We need a trim cover that closes the open front of a cast air lubricator body and shows which way the air flows. The same piece must also close the back, where it is turned over about the flow axis. That makes 16,000 a year.

- Datum: body centre; x along the flow, y out of the opening, z up.
- Opening: between two plates, 52.6 high at y = 25 and widening to 53 at y = 35.
- Beyond z = ±19 the body's side walls stand at x = ±24.4 from y = 25 to 32.5, with a ledge outside them at y = 25.
- Each wall has two notches, 0.7 deep, from y = 25 to 27.3 and from z = ±19.7 to the plates.
- Keep within x = ±26.8, as clamps stand beside it, and behind y = 35.
- It carries no pressure. Air at 0–80 °C, oily hands. Fitted without tools.

One moulding serves both faces because it is symmetrical top to bottom: turned over about the flow axis, its chevron still points downstream. The chevron is sunk 0.7 mm into the face, so it cannot rub off like a print.

The cover is a shallow ABS channel with a 2 mm front and 1.3 mm sides, open at top and bottom where the body's plates close it. The sides straddle the body's walls with 0.3 mm of room. Four barbs, 6 mm long at the corners, snap about 0.5 mm into the notches. Their sloped noses spread the sides as the cover is pushed on. In passing the walls the sides bend out 0.5 mm at the barbs' hooks, 5.3 mm from the front, and more at their free edges, 2 mm further on: at most 0.5 × (1 + 1.5 × 2 / 5.3) = 0.78 mm. That takes the edges from x = ±26.0 to just under ±26.8, so the cover can be fitted with the clamps in place. Sides of 1.8 mm would reach about ±27.0 at the barbs, 0.2 mm beyond their limit, and up to ±27.3 at the edges. Pushed home, the cover's front rests on the ends of the body's walls, 0.2 mm short of the ledge, and has 0.1 mm of play behind the hooks.

The barbs are undercuts, so the mould needs two slides. All walls have 1° of draft, and the front's upright edges are chamfered 0.9 mm.

The part in FreeCAD (millimetres):

```python
"""Lubricator cover, drawn about the body's centre; here -y points out of the opening."""

import math
import FreeCAD as App
import Part
from FreeCAD import Vector

WALL_X, NOTCH_Y, FRONT = 26, 25, 34.5  # half the cover's width (its sides spread 0.8 as it snaps on), the body's ledge, the cover's face
BARB_Z = 20  # the covers' barbs start here


def pad(y, w, h, length, draft=1):
    """A rectangular boss or pocket that narrows along its way."""
    inset = length * math.tan(math.radians(draft))
    outlines = []
    for level, x, z in [(y, w / 2, h / 2), (y - length, w / 2 - inset, h / 2 - inset)]:
        corners = [Vector(-x, level, -z), Vector(x, level, -z), Vector(x, level, z), Vector(-x, level, z)]
        outlines.append(Part.makePolygon(corners + corners[:1]))
    return Part.makeLoft(outlines, True, True)


def prism(corners, way):
    return Part.Face(Part.makePolygon(corners + corners[:1])).extrude(way)


h, edge = 26.2, -NOTCH_Y - 0.2

cover = pad(edge, 2 * WALL_X, 2 * h, FRONT + edge)
front_edges = [
    e for e in cover.Edges
    if e.CenterOfMass.y < -FRONT + 0.01 and abs(e.CenterOfMass.x) > WALL_X - 1
]
cover = cover.makeChamfer(0.9, front_edges)
cover = cover.cut(pad(edge, 49.4, 60, FRONT + edge - 2))

barbs = []
for sx in (-1, 1):
    for z in (BARB_Z, 0.2 - h):
        barb = [
            Vector(sx * x, edge - y, z)
            for x, y in [(25, 0), (24.6, 0), (23.9, 1.4), (23.9, 2), (25, 2)]
        ]
        barbs.append(prism(barb, Vector(0, 0, h - 0.2 - BARB_Z)))
cover = cover.multiFuse(barbs).removeSplitter()

chevron = [
    Vector(x, 0.7 - FRONT, z)
    for x, z in [(-6, 27), (0.4, 27), (24.8, 0), (0.4, -27), (-6, -27), (18.4, 0)]
]
cover = cover.cut(prism(chevron, Vector(0, -1, 0)))

result = cover.removeSplitter()
Part.show(result)
```
